Behind the face of a rover's cabin sits a dark window with a depth camera looking out through it. Nothing may stand in front of the lenses, and the wiring behind should not show.

The face leans back 25°. Measure up the slope from the opening's lower edge, on the sheet's inner side.

- Opening: 192 wide at 0, 216 at 19 and 200 at 82.
- Camera: level, 90 x 25 with round ends. Its axis crosses the face at 66.8.
- Foam collar: 102 x 39.6 with round ends, stuck to the window's back and centred at 68.9.
- Room: 112 mm either side of the middle at 19, narrowing evenly to 106 at 92, where a fold begins.

Dripping water, -10 to 40 °C, no load beyond a push with a hand. 300 pieces a year.

The window is flat, so I laser cut it from 3 mm dark acrylic. It hides the wiring and needs no coating.

It follows the opening with 3 mm of overlap all round, which takes the adhesive tape. At the top the camera sits too high for that margin, so the outline swells to the foam collar's shape. It reaches 88.6 up the slope, still short of the fold, and leaves about 6 mm of acrylic above the hole and 5.3 at its upper shoulders.

The camera passes through a hole of its own, 94.8 x 29.8 with round ends, so no acrylic lies before the lenses. The height comes from the slope. A level 25 mm body measures 27.6 along a face leaning 25°, and shifts another 1.4 through the 3 mm sheet. That leaves 0.4 mm above and below. The length comes from the upper shoulders of the round ends: the slant stretches the camera's ends into ovals, which come within 0.01 mm of a hole 91.6 long, so the camera would catch there. At 94.8 long the hole leaves at least 0.4 all round, and 2.4 at each end. The foam collar closes this gap from behind.

The model, in CadQuery:

```python
"""Front window. Taped all round behind the mask; the camera looks out through it."""

import math
import cadquery as cq

CABIN_SLOPE = 25
PANE_LAP = 6
FRONT_WINDOW, FRONT_PANE_T = [(96, 96), (108, 113), (100, 170)], 3  # y and z
CAMERA_SEAL_T = 3
CAMERA_SEAL_W = 6
CAMERA_PLAY = 0.4
CAMERA = (90, 25, 25)
CAMERA_Z = 156.5


def tan(degrees):
    return math.tan(math.radians(degrees))


def along(half):
    """An outline in (x, y) from its half on the +x side."""
    return [*half, *((-x, y) for x, y in reversed(half))]


def front_window():
    """The opening, on the front slope from its lower edge."""
    return along([(y, (z - FRONT_WINDOW[0][1]) / math.cos(math.radians(CABIN_SLOPE))) for y, z in FRONT_WINDOW])


FRONT_WINDOW_R = 2  # the opening's rounded corners
CAMERA_SLANT = CAMERA[1] / math.cos(math.radians(CABIN_SLOPE))  # its height along the slope


def camera_middle(depth):
    """Where the camera's axis passes that far behind the mask, from the window's lower edge."""
    return 0, (CAMERA_Z - FRONT_WINDOW[0][1]) / math.cos(math.radians(CABIN_SLOPE)) + depth * tan(CABIN_SLOPE)


camera_seal = (
    cq.Workplane("XY")
    .center(*camera_middle(FRONT_PANE_T + CAMERA_SEAL_T / 2))
    .slot2D(CAMERA[0] + 2 * CAMERA_SEAL_W, CAMERA_SLANT + 2 * CAMERA_SEAL_W)
    .extrude(-FRONT_PANE_T)
)

# the round ends share the camera's centres, so that they clear the ovals that the slant makes of its ends
camera_hole_h = CAMERA_SLANT + FRONT_PANE_T * tan(CABIN_SLOPE) + 2 * CAMERA_PLAY
camera_hole = (
    cq.Workplane("XY")
    .center(*camera_middle(FRONT_PANE_T / 2))
    .slot2D(CAMERA[0] - CAMERA[1] + camera_hole_h, camera_hole_h)
    .extrude(-FRONT_PANE_T)
)

pane = (
    cq.Workplane("XY")
    .polyline(front_window())
    .close()
    .offset2D(PANE_LAP / 2, "intersection")
    .extrude(-FRONT_PANE_T)
    .edges("|Z")
    .fillet(FRONT_WINDOW_R + PANE_LAP / 2)
    .union(camera_seal)
    .cut(camera_hole)
)

result = pane
```
